- Holds the tool's gearbox and motor at the end of a picking arm, and tilts ±120° in the forearm's fork.
- Datum: where the tilt axis (y) crosses the tool axis (x, forward).
- Fork: cheeks' inner faces at y ±45, throat at x −90.
- At +y: output of the tilt gearbox, 56 across, face at y 39, six M4 on a 40 circle. Its screws can only come from the −y side.
- At −y: ball bearing 40 x 52 x 7, through which the motor's cable arrives.
- Tool gearbox: flange 74, its rear face at x 54, eight M3 on a 66 circle, body 58. The 40 mm square motor behind it ends at x −51. Two M4 cap screws on a 46 circle hold it from behind, and their heads reach back to x 35.
- Gauges for zero: with the wrist straight, a 3 mm pin through the −y cheek at x −32.5, z 0; at the nose, a 3 mm key in a notch at the top of the tool flange's edge.
- Peak torque 56 N m in tilt and 25 at the tool; a 3 kg item hangs 505 from the tilt axis.
- Quantity: 60 a year.

The tool drive fills the middle, so the body is a shell round it: A356, sand cast with a round core, then bored from the nose and from both sides.

The barrel is 84 wide, 3 mm clear of each cheek. The core leaves a room of 55 mm, which passes the motor's corners, cut back to 47 across behind its flange, with 4 mm to spare. Only the motor's flange has full corners, and it stays in the machined 58 bore. The heads of the motor's screws span 46 + 7 = 53 and reach back to x 35. If the bore ended at x 37, their last 2 mm would have 1 mm to the cast wall; a sand core can lie that far off, and then the drive doesn't go in. So the 58 bore runs to x 34, 1 mm past the heads, and gives them 2.5 mm all round. The tail ends at x −66 and sweeps a radius of 68, well inside the throat at 90. The nose is 83 across; its 75 bore for the gearbox flange leaves 4 mm of wall.

Behind the bearing's seat I open the side to 49 mm. The tilt gearbox's screw heads span 40 + 7 = 47, so they and their driver go through before bearing and motor are fitted. The output sits in a pilot 3 mm deep. A small notch in the nose marks the tool's zero, and a gauge hole beside the bearing marks the tilt's.

The part in OpenSCAD (millimetres):

```openscad
// Wrist body.

$fn = 192;
eps = 0.01;

WRIST = 85;

// strain wave, size 20
SMALL_OUT_D = 56;
SMALL_OUT_CIRCLE = 40;
SMALL_OUT_COUNT = 6;
SMALL_OUTPUT_GRIP = 8;

// strain wave, size 17, with a motor flange
TINY_OD = 74;
TINY_SEAT = 14;
TINY_FLANGE = 7;
TINY_BODY = 58;
TINY_CIRCLE = 66;
TINY_COUNT = 8;
TINY_FLANGE_SCREW = 12;  // length

PILOT = 3;  // depth of an output in the link that it carries
SEAT_GRIP = 0.01;
J6_NOTCH = [3, 3];  // width and depth of the notch that a gauge key lines up at the joint's zero

JOURNAL_OD = 52;
JOURNAL_WIDTH = 7;
JOURNAL_SHOULDER = 49;
JOURNAL_CIRCLE = 65;

DRAFT = tan(1.2);
WRIST_HALF = 42;
WRIST_R = 44;
NOSE_R = 41.5;
NOSE_X = 70;
TAIL_R = 33;
TAIL_X = -66;
FLANGE_T = 10;

M3 = 3;
M3_PITCH = 0.5;
M3_TAP_DRILL = 2.5;
M4_CLEARANCE = 4.5;
DRILL_POINT = tan(20);  // of a 140 degree drill

SPOT_D = 8;
SPOT_DEPTH = 18;
SHOULDER_DEPTH = 24;
SEAT_X = WRIST - FLANGE_T - TINY_SEAT - TINY_FLANGE;


module bolt_circle(d, count) {
    for (k = [0 : count - 1])
        rotate((k + 0.5) * 360 / count) translate([d / 2, 0, 0]) children();
}

// The tools below cut down from z = 0.

module bore(d, depth, lead = 0.5) {
    r = d / 2;
    rotate_extrude()
        polygon([[0, -depth], [r, -depth], [r, -lead], [r + lead, 0], [r + lead, eps], [0, eps]]);
}

module through_hole(d, depth) {
    translate([0, 0, -depth - 0.5]) cylinder(d = d, h = depth + 0.5 + eps);
}

// A tapped or reamed hole; the drill's full diameter goes deeper than the finished one.
module blind_hole(d, depth, drill, drilled_depth) {
    r = d / 2;
    pilot = drill / 2;
    rotate_extrude()
        polygon([
            [0, -drilled_depth - pilot * DRILL_POINT], [pilot, -drilled_depth],
            [pilot, -depth], [r, -depth], [r, eps], [0, eps]
        ]);
}

// The outline of a notch that runs from this radius outward.
module zero_notch(r, width) {
    hull()
        for (x = [r + width / 2, r + 18 - width / 2])
            translate([x, 0]) circle(d = width);
}

// A joint's barrel about Y, drafted from the middle.
module barrel(r, half) {
    rotate([90, 0, 0]) rotate_extrude()
        polygon([[0, -half], [r, -half], [r + half * DRAFT, 0], [r, half], [0, half]]);
}

module along_x(profile) {
    rotate([0, 90, 0]) rotate_extrude() polygon(profile);
}

// Frames with z out of the part
module j5_out() {
    translate([0, WRIST_HALF - PILOT, 0]) rotate([-90, 0, 0]) children();
}

module j5_out_far() {
    translate([0, -WRIST_HALF, 0]) rotate([90, 0, 0]) children();
}

module facing_nose(x) {
    translate([x, 0, 0]) rotate([0, 90, 0]) children();
}

// What the barrel gets: the output's pilot and screw seats on one side,
// the bearing's seat and the zero hole on the other.
module barrel_cuts() {
    j5_out() {
        translate([0, 0, PILOT]) bore(SMALL_OUT_D, PILOT);
        bolt_circle(SMALL_OUT_CIRCLE, SMALL_OUT_COUNT) {
            through_hole(M4_CLEARANCE, SMALL_OUTPUT_GRIP);
            translate([0, 0, -SMALL_OUTPUT_GRIP - SPOT_DEPTH - eps])
                cylinder(d = SPOT_D, h = SPOT_DEPTH + eps);
        }
    }
    j5_out_far() {
        bore(JOURNAL_OD - SEAT_GRIP, JOURNAL_WIDTH);
        translate([0, 0, -JOURNAL_WIDTH]) through_hole(JOURNAL_SHOULDER, SHOULDER_DEPTH);
        // At a joint's zero a gauge pin goes through journal and cheek into the barrel
        translate([-JOURNAL_CIRCLE / 2, 0, 0]) blind_hole(M3, 6, M3 - 0.2, 7);
    }
}

module wrist_body_mass() {
    barrel(WRIST_R, WRIST_HALF);
    along_x([
        [0, TAIL_X], [TAIL_R - 9, TAIL_X + 2], [TAIL_R, TAIL_X + 10], [TAIL_R + 1, 0],
        [NOSE_R, 30], [NOSE_R, NOSE_X], [0, NOSE_X]
    ]);
}

module wrist_body_room() {
    along_x([[0, TAIL_X + 6], [21, TAIL_X + 7], [27.5, TAIL_X + 13], [27.5, 38], [0, 38]]);
}

module wrist_body_cuts() {
    barrel_cuts();
    facing_nose(NOSE_X) bore(TINY_OD + 1, NOSE_X - SEAT_X);
    facing_nose(SEAT_X) {
        bore(TINY_BODY, SEAT_X - 34);  // runs past the heads of the motor's screws
        thread_depth = TINY_FLANGE_SCREW - TINY_FLANGE + 2 * M3_PITCH;
        bolt_circle(TINY_CIRCLE, TINY_COUNT)
            blind_hole(M3, thread_depth, M3_TAP_DRILL, thread_depth + 2 * M3_PITCH);
    }
}

module nose_notch() {
    facing_nose(NOSE_X - J6_NOTCH[1]) rotate(180)
        linear_extrude(J6_NOTCH[1] + eps) zero_notch(36, J6_NOTCH[0]);
}

difference() {
    wrist_body_mass();
    wrist_body_room();
    nose_notch();
    wrist_body_cuts();
}
```
